- When a dispensing head's tools are down, its front cover has an open window. This part moves with the tools and closes it against fingers and adhesive.
- Datum: screw axis for x; top edge of the tool plate for z.
- Fixed to the flat front of the slide by M3 threads at x = ±16, z = 19 and 44. The cover's inner face is 9.5 mm in front of the slide.
- Window: x = ±43. With the tools fully down, its top edge is at z = 91.
- With the tools fully up and the buffer squeezed, a fixed ceiling comes down to z = 81.
- Cables up to 4 mm thick cross the shield's plane at x = −39.
- No gap may admit a 12 mm test finger.
- 150 a year; it rides on a vertical axis, so keep it light.

A flat plate on four screws does this job, laser-cut from 1.52 mm aluminium sheet and powder coated. It weighs about 25 g.

The ceiling decides the height. The shield starts 0.5 mm above the tool plate and ends at z = 80, 1 mm below the ceiling at its closest. With the tools fully down, that leaves an 11 mm slot under the window's top edge. It stops the test finger from straight ahead, except at the top left corner, where it just passes. The shield also lies 8 mm behind the cover, so on an upward slant the opening is 13.6 mm. The target is missed in both places, and the ceiling leaves no room for a taller shield. So the head cover's designer is asked to lower the window's top edge by 13 mm, to z = 78 with the tools fully down. Cover and shield then overlap by 2 mm, and the 8 mm between them is too narrow for the finger. The camera bracket, the highest part that reaches through the window, still stays 16 mm below the new edge when the tools are fully up and the buffer is squeezed.

The width isn't symmetrical. On the right it runs to x = 42, 1 mm short of the window's edge. On the left it stops at x = −35 to clear the cables by 2 mm, which leaves an 8 mm gap. On a slant to the left that gap opens to 11.3 mm, which still stops the test finger. An edge at x = −34 would clear the cables by 3 mm, but on the slant its gap would open to 12.0 mm and just admit the finger.

The corners are rounded to 2 mm.

The part in CadQuery (millimetres):

```python
"""Z shield. Keeps fingers and adhesive out of the cover's window when the tools are down.
Here z = 0 lies 84 mm below the tool plate's top edge, and y = 0 is the screw's axis."""

import cadquery as cq


SHEET = 1.52
CLEAR = {3: 3.4, 4: 4.5, 5: 5.5, 6: 6.6, 8: 9, 10: 11}
SLIDE_Y = (-16, 15)
SHIELD_X = (-35, 42)
SHIELD_Z = (84.5, 164)
SHIELD_SCREWS = [(x, z) for x in (-16, 16) for z in (103, 128)]

shield = (
    cq.Workplane("XZ", origin=(0, SLIDE_Y[0], 0))
    .moveTo(sum(SHIELD_X) / 2, sum(SHIELD_Z) / 2)
    .rect(SHIELD_X[1] - SHIELD_X[0], SHIELD_Z[1] - SHIELD_Z[0])
    .extrude(SHEET)
    .edges("|Y")
    .fillet(2)
)
holes = (
    cq.Workplane("XZ", origin=(0, SLIDE_Y[0], 0))
    .pushPoints(SHIELD_SCREWS)
    .circle(CLEAR[3] / 2)
    .extrude(SHEET)
)

result = shield.cut(holes)
```
